Three motor leads run along the top of each arm of a drone, right under the propeller. They must be kept down and shielded from twigs and grit.

- The arm's top is flat and 12 mm wide. It is straight from 15 to 105 mm from the motor's axis.
- The leads are 2 mm thick and lie side by side, 6.2 mm wide in all. They reach the arm 17.5 mm from the axis and begin to climb toward the body at 93 mm.
- No holes may be made in the arm.
- The piece must come off when an arm is replaced.
- It must not short the leads if their insulation chafes.
- 20,000 are needed a year.

The same section serves along the whole run, so this is an extruded polycarbonate channel, sawn to 75 mm. Polycarbonate insulates and takes knocks without shattering.

Inside, the channel is 7 mm wide for 6.2 mm of leads. It is 3.4 mm high, which leaves 1.4 mm above them, so they can start their climb before the channel ends. The walls are 1 mm thick.

The channel lies from 98.5 to 23.5 mm from the motor's axis, but the leads reach the arm at 17.5 mm. Beside the motor, 6 mm of them is therefore neither held down nor shielded, which misses the need. The channel must be sawn to 80 mm instead, with its body end left where it is, so that it starts at 18.5 mm. The last 1 mm stays open, to keep the channel 1.75 mm clear of the motor's spinning bell, which is 16.75 mm in radius.

As the arm may not be drilled, the channel is bonded on. A lip along each side widens the foot to 1.9 mm, which gives 2 x 1.9 x 75 = 285 mm² of adhesive. Over the lips it is 10.8 mm wide, inside the arm's edges. A blade under a lip starts the peel when the arm is changed.

The part in FreeCAD (millimetres):

```python
"""Wire cover. x = 0 is its end toward the body, 98.5 mm from the motor's axis, and +x runs toward the motor; z = 0 is the arm's top."""

import FreeCAD as App
import Part
from FreeCAD import Vector

COVER_W = 9
COVER_H = 4.4
COVER_WALL = 1
COVER_L = 75
COVER_LIP = (0.9, 1.2)                       # along each foot


def both_sides(half):
    return [*half, *[(-y, z) for y, z in reversed(half)]]


def cover_section():
    points = both_sides([(inner, COVER_H - COVER_WALL), (inner, 0), (lip, 0), (lip, COVER_LIP[1]), (out, COVER_LIP[1]), (out, COVER_H)])
    points = [Vector(0, y, z) for y, z in points]
    return Part.Face(Part.makePolygon(points + points[:1]))


def long_edges(shape, y, z):
    """The two edges along x at (y, z) and (-y, z)."""
    middles = [Vector(COVER_L / 2, side * y, z) for side in (1, -1)]
    return [e for e in shape.Edges if any(e.CenterOfMass.distanceToPoint(m) < 1e-4 for m in middles)]


out, inner, lip = COVER_W / 2, COVER_W / 2 - COVER_WALL, COVER_W / 2 + COVER_LIP[0]

cover = cover_section().extrude(Vector(COVER_L, 0, 0))
for y, z, radius in [(inner, COVER_H - COVER_WALL, 0.4), (lip, COVER_LIP[1], 0.3), (out, COVER_H, 0.8)]:
    cover = cover.makeFillet(radius, long_edges(cover, y, z))

result = cover
Part.show(result)
```
